An operator steers a manipulator by a handlebar that folds to three positions. This part is the handlebar's hinge barrel.

- It turns on a fixed 30 mm stub axle, through two flanged plain bushes: 34 mm outside, 26 mm long overall, with a 42 × 2 mm flange at each end of the barrel.
- A 12 mm foot plate, 70 mm wide, fits round one end. The 32 mm handlebar is fixed to that plate and starts 50 mm from the hinge axis.
- Load: 200 N at the grip, 620 mm from the axis and parallel to it.
- The handle must not feel loose.
- Indoor use, moved by hand; 12 a year.

The push tries to tilt the barrel on its axle with 200 × 0.62 = 124 N·m. Length resists that best, so the barrel is 70 mm long. With a bush pressed in at each end, the bush centres lie 48 mm apart and each carries 124 / 0.048 = 2.6 kN. Over 30 × 26 mm that is 3.3 MPa, light for a plain bush.

S235 tube is turned to 45 mm outside. The 34 mm bore leaves a 5.5 mm wall, enough to weld the foot plate to, and the barrel stays well clear of the handlebar's end at 50 mm.

Welding pulls a thin barrel out of round. Both bush seats are therefore bored in one pass after the foot plate is on, which also keeps them in line. A 1 mm chamfer at each end leads the bushes in.

The model, in CadQuery:

```python
"""Hinge hub."""

import cadquery as cq

HINGE_HUB = (45, 70)
HINGE_BUSH = (30, 34, 26, 42, 2)

r, bore, length = HINGE_HUB[0] / 2, HINGE_BUSH[1] / 2, HINGE_HUB[1]

hub = (
    cq.Workplane("XY")
    .circle(r)
    .circle(bore)
    .extrude(length)
    .edges("%CIRCLE")
    .edges(cq.selectors.RadiusNthSelector(0))
    .chamfer(1)
    .edges("%CIRCLE")
    .edges(cq.selectors.RadiusNthSelector(-1))
    .chamfer(0.5)
)

result = hub
```
